The front of a small obstacle sensor is open after its two housing halves are screwed together. A cap has to close it and let one infrared emitter look forward.

Datum: ground under the craft's middle; y rearward, z up.

- The housing's front face is at y = -15.2, 21.8 × 14.6 mm, centred at x = 0, z = 64.5, with 4 mm corners. Its sides, and the spigot's, lean in by 1.5° upward and downward from z = 64.5, where the widths are measured.
- A spigot, 19.9 × 12.7 mm, stands 2.6 mm out of that face, half on each housing half.
- The emitter is 3.0 mm across, on the centre line at z = 64.5. Its flange, 3.8 mm across, ends at y = -19.4; its tip is at y = -23.6.
- The emitter's light must not spill sideways at its tip.
- The joint between cap and housing should not show a step.
- No load but handling. Yearly need: 100,000.

A plain cup does this job. I mould it in ABS, drawn to the front, and cement it to the housing.

Its pocket is 20.1 × 12.9 mm at the mouth, leans in like the spigot, and narrows by 0.6° a side toward the front. Its play over the spigot is 0.1 mm a side at the mouth and 0.07 mm at the spigot's end. A mouth of 19.96 × 12.76 mm leaves 0.03 mm a side there, but only 0.003 mm at the spigot's end. That is too tight for mouldings, which vary by some 0.05 mm: the cap may jam before it seats. The cap does not line up the two housing halves: they are screwed together before it goes on, and the wider pocket would let them sit 0.15 mm out of line. A jig must hold their sides in line while the screws are tightened. At the joint the cap's outside has the housing's own outline, 21.8 × 14.6 mm with the same lean. A cap 0.3 to 0.4 mm larger all round makes a small mismatch look like an intended edge, but that is a step all the same, and the brief wants none. The play would still let the cap sit 0.07 mm to one side, so the same jig must hold it flush with the housing while the cement sets. What is left is the mouldings' own variation, some 0.05 mm a side. The side walls are 0.85 mm thick at the joint, enough for a part that is only handled. From there the outside narrows by 1° to the front.

The front wall is 1.2 mm thick with its outside at y = -22.8, well ahead of the emitter's flange. A panel is sunk 0.2 mm into it.

The emitter passes through a 3.3 mm hole in a ring 5.4 mm across. The ring ends at y = -23.6, level with the emitter's tip, so it shields the tip from the side and from knocks.

The part in CadQuery (millimetres):

```python
"""Sensor cap."""

import math
import cadquery as cq

WALL = 1.2
DRAFT = 1.0
PIN_DRAFT = 0.6
SENSOR_Z = 64.5
SENSOR_HALF = 10.9
SENSOR_RISE = 7.3
SENSOR_R = 4.0
SENSOR_FRONT_Y = -22.8
SENSOR_CAP_Y = -15.2
LED_D = 3.0


def slope(angle):
    return math.tan(math.radians(angle))


def front(y):
    """A workplane on the sensor's axis at y, which faces the front."""
    return cq.Workplane("XZ", origin=(0, y, SENSOR_Z))


def sensor_plan(inset):
    """The housing's section, which leans in from the seam both ways."""
    half, rise = SENSOR_HALF - inset, SENSOR_RISE - inset
    lean = rise * slope(1.5)
    corners = [(half, 0), (half - lean, rise), (lean - half, rise), (-half, 0), (lean - half, -rise), (half - lean, -rise)]
    return cq.Sketch().polygon(corners + corners[:1]).vertices(">Y or <Y").fillet(SENSOR_R - inset).reset()


def sensor_loft(*rows):
    """A body through the housing's section at each y, so far inset."""
    y0 = rows[0][0]
    plans = [sensor_plan(inset).moved(cq.Location((0, 0, y0 - y))) for y, inset in rows]
    return front(y0).placeSketch(*plans).loft(ruled=True)


# Flush with the housing at the joint, and bevelled by 0.3 in front
bevel_y, floor_y = SENSOR_FRONT_Y + 0.3, SENSOR_FRONT_Y + WALL
fall = (SENSOR_CAP_Y - bevel_y) * slope(DRAFT)
cap = sensor_loft((SENSOR_CAP_Y, 0), (bevel_y, fall), (SENSOR_FRONT_Y, fall + 0.3))

# The pocket has 0.1 of play a side over the spigot at its mouth
cap = cap.cut(sensor_loft((SENSOR_CAP_Y, 0.85), (floor_y, 0.85 + (SENSOR_CAP_Y - floor_y) * slope(PIN_DRAFT))))
cap = cap.cut(front(SENSOR_FRONT_Y + 0.2).placeSketch(sensor_plan(0.9)).extrude(0.2))

boss = cq.Solid.makeCone(
    5.4 / 2, 5.4 / 2 - 1.3 * slope(5), 1.3, cq.Vector(0, SENSOR_FRONT_Y + 0.5, SENSOR_Z), cq.Vector(0, -1, 0)
)
cap = cap.union(cq.Workplane(obj=boss))
cap = cap.cut(front(SENSOR_FRONT_Y + 2).circle((LED_D + 0.3) / 2).extrude(3))

result = cap
```
